We need the pivot pin for the lower end of each leg of a six-legged motion platform, 60 a year. Measured from the joint's middle, the leg's two steel ears have their inner faces at 52 mm and their outer faces at 83 mm on either side, with 40 mm bores. Between them sits a post with two HK4020 needle bearings, centred 36 mm to each side, whose needles run directly on the pin. The leg pushes or pulls with up to 34 kN, always along its own axis. The pin must not turn or creep in the ears, whose outer faces are flat over 72 mm and may be tapped. Grease has to reach both bearings from outside, in a dusty hall.

Needles running on the pin call for a hard, ground surface, so it is 100Cr6, turned, drilled, hardened and ground to 39.98 mm. Each bearing passes 17 kN to an ear whose middle is 31.5 mm away: 535 N·m, or about 85 MPa in the shank.

A 72 × 8 mm head with four M6 clearance holes on a 56 mm circle screws to the ear and stops both turning and creep. The shank is 165 mm long, so it ends 1 mm inside the far ear. Under the head a 3 mm neck drops to 39 mm.

Grease enters an M10 × 1 port in the head, runs down a 9 mm bore and leaves by a 5 mm cross hole 64 mm below the head. That is 19 mm off the middle, between the bearings. The pin is fitted with this hole square to the leg's axis, where bending stress is lowest.

The model, in build123d:

```python
"""Foot pin. The head's underside lies on z = 0, 83 mm from the joint's middle; the shank points down."""

import math
from build123d import *

EDGE = 1  # chamfer on turned edges
CLEAR = {3: 3.4, 4: 4.5, 6: 6.6, 8: 9, 10: 11, 12: 13.5, 16: 17.5, 20: 22}  # clearance holes
NIPPLE_D, NIPPLE_PITCH, NIPPLE_TAP = 10, 1, 9  # DIN 71412 A, M10 x 1


def circle(diameter, count, start=0):
    """Evenly spaced places on a bolt circle."""
    turns = [math.radians(start + 360 * k / count) for k in range(count)]
    return [(diameter / 2 * math.cos(a), diameter / 2 * math.sin(a)) for a in turns]


FOOT_WIDE, TOP_WIDE = 100, 80  # over the flats of the posts' heads
NEEDLE_BEARING_BORE = 40
PIN_D, PIN_PLAY = NEEDLE_BEARING_BORE, 0.02
EAR_ROOM = 2  # from a post's flat to the ear
EAR_PLATE, EAR_STOCK, FORK_EAR_T = 35, 2, 28  # the tail ears are faced on both sides after welding
EAR_T = EAR_PLATE - 2 * EAR_STOCK
FOOT_OVER, TOP_OVER = FOOT_WIDE + 2 * (EAR_ROOM + EAR_T), TOP_WIDE + 2 * (EAR_ROOM + FORK_EAR_T)  # over both ears
PIN_HEAD_D, PIN_HEAD_T = 72, 8
PIN_SCREWS = circle(56, 4, 45)
PIN_GREASE_AT, PIN_GREASE_D = 64, 5  # cross hole between the two bearings
HIGH = (Align.CENTER, Align.CENTER, Align.MAX)
FOOT_PIN_OUTSIDE, TOP_PIN_OUTSIDE = [(1 - over, (PIN_D - PIN_PLAY, -3), (PIN_D - 1, 0), (PIN_HEAD_D, PIN_HEAD_T)) for over in (FOOT_OVER, TOP_OVER)]


def contour(steps, inside=False, ends=(True, True)):
    """The corners (radius, z) of a turned outside or bore; each edge that stands out is chamfered."""
    start, *steps = steps
    way, corners = 1 if inside else -1, []
    for k, (diameter, end) in enumerate(steps):
        cuts = []
        for other, free in ((k - 1, ends[0]), (k + 1, ends[1])):
            drop = way * (steps[other][0] - diameter) / 2 if 0 <= other < len(steps) else 4 * EDGE * free
            cuts.append(EDGE if drop >= 4 else EDGE / 2 if drop >= 2 else 0)
        r = diameter / 2
        corners += [(r + way * cuts[0], start), (r, start + cuts[0])] if cuts[0] else [(r, start)]
        corners += [(r, end - cuts[1]), (r + way * cuts[1], end)] if cuts[1] else [(r, end)]
        start = end
    return corners


def to_axis(corners):
    """The sketch between a contour and the axis, to be revolved about z."""
    return Face(Wire.make_polygon([(r, 0, z) for r, z in [(0, corners[0][1]), *corners, (0, corners[-1][1])]]))


def half_section(steps, inside=False, ends=(True, True)):
    return to_axis(contour(steps, inside, ends))


def drilled(face, places, diameter, depth):
    """Holes that go down from a face."""
    with Locations(face), Locations(*places):
        Cylinder(diameter / 2, depth, align=HIGH, mode=Mode.SUBTRACT)


def level(z, way=1):
    """The face at height z that looks up or down."""
    return Plane((0, 0, z), x_dir=(1, 0, 0), z_dir=(0, 0, way))


def front(x, z, way=1):
    """The face at x that looks along x, or against it; its x is the piece's z, from z."""
    return Plane((x, 0, z), x_dir=(0, 0, 1), z_dir=(way, 0, 0))


MIDDLE = [(0, 0)]
outside = FOOT_PIN_OUTSIDE

with BuildPart() as body:
    revolve(half_section(outside), Axis.Z)
    drilled(level(PIN_HEAD_T), PIN_SCREWS, CLEAR[6], PIN_HEAD_T)
    drilled(level(PIN_HEAD_T), MIDDLE, NIPPLE_D, NIPPLE_TAP)
    drilled(level(PIN_HEAD_T), MIDDLE, NIPPLE_D - NIPPLE_PITCH, PIN_HEAD_T + PIN_GREASE_AT + PIN_GREASE_D)
    drilled(front(PIN_D / 2, -PIN_GREASE_AT), MIDDLE, PIN_GREASE_D, PIN_D / 2)

result = body.part
```
